At the end of a gripper boom, a cross tube carries three clamps. A plate under these clamps is to hold two air tongs, one of them straight in front of the boom.

Origin under the cross tube on the boom's centre line, x forward, y along the tube:

- Clamp feet: 54 mm long in x and 24 mm wide, at y = 56, 84 and 112. Each has two M6 threads at x = ±17.
- Tongs on the upper face: 38 × 56 mm, centred at (117, 0) and (117, 90). Each has four M6 threads at ±12 and ±20 from its centre. The same screws hold a finger under the plate.
- The boom's own clamp fills x = ±40, y = ±40 at the plate's level.
- The tongs hold a hot blank: 180 N at x = 410, fast stops included.
- Weight at the boom's end should be low. 400 a year.

Low weight and flat neighbours point to an aluminium plate. I cut it by laser from 6061-T6, 12 mm thick, and drill the fourteen plain holes on the mill.

The shape comes from going round the boom's clamp. Under the cross clamps the plate lies only from y = 44 to 124, which keeps it 4 mm off that clamp. In front of the boom it widens to y = −28, so the inner tong has its whole foot supported. A sloping edge with a 20 mm corner joins the two parts and spares the notch a sharp root.

The plate hangs from the cross clamps' screws, so its weakest section runs through their front row at x = 17, where three 6.6 mm holes leave 60.2 of the 80 mm. There 180 N on 393 mm gives 71 N m, and 60.2 × 12² / 6 = 1,445 mm³ makes that 49 MPa, against a yield point of about 240 MPa. This leaves room for the uneven share of the inner tong, which hangs to one side.

The part in CadQuery (millimetres):

```python
"""Cross plate."""

import cadquery as cq


def corners_of(x, y):
    return [(x, y), (-x, y), (-x, -y), (x, -y)]


CLEARANCE = 6.6  # ISO 273

CROSS_PLACES = (56, 84, 112)
CROSS_FOOT_SPOTS = [(0, 17), (0, -17)]
CROSS_PLATE_THICK, TONG_X, TONG_PLACES, TONG_SPOTS = 12, 117, (0, 90), corners_of(12, 20)
CROSS_PLATE = [(-27, 124), (-27, 44), (60, 44), (92, -28), (136, -28), (136, 124)]
CROSS_PLATE_HOLES = [(y, place) for place in CROSS_PLACES for _, y in CROSS_FOOT_SPOTS]
CROSS_PLATE_HOLES += [(TONG_X + x, place + y) for place in TONG_PLACES for x, y in TONG_SPOTS]

result = (
    cq.Workplane("XY")
    .polyline(CROSS_PLATE)
    .close()
    .extrude(CROSS_PLATE_THICK)
    .edges("|Z and (<X or >X)")
    .fillet(4)
    .edges(cq.selectors.NearestToPointSelector((60, 44, CROSS_PLATE_THICK / 2)))
    .fillet(20)
    .edges(cq.selectors.NearestToPointSelector((92, -28, CROSS_PLATE_THICK / 2)))
    .fillet(6)
    .faces(">Z")
    .workplane(origin=(0, 0, 0))
    .pushPoints(CROSS_PLATE_HOLES)
    .hole(CLEARANCE)
)
```
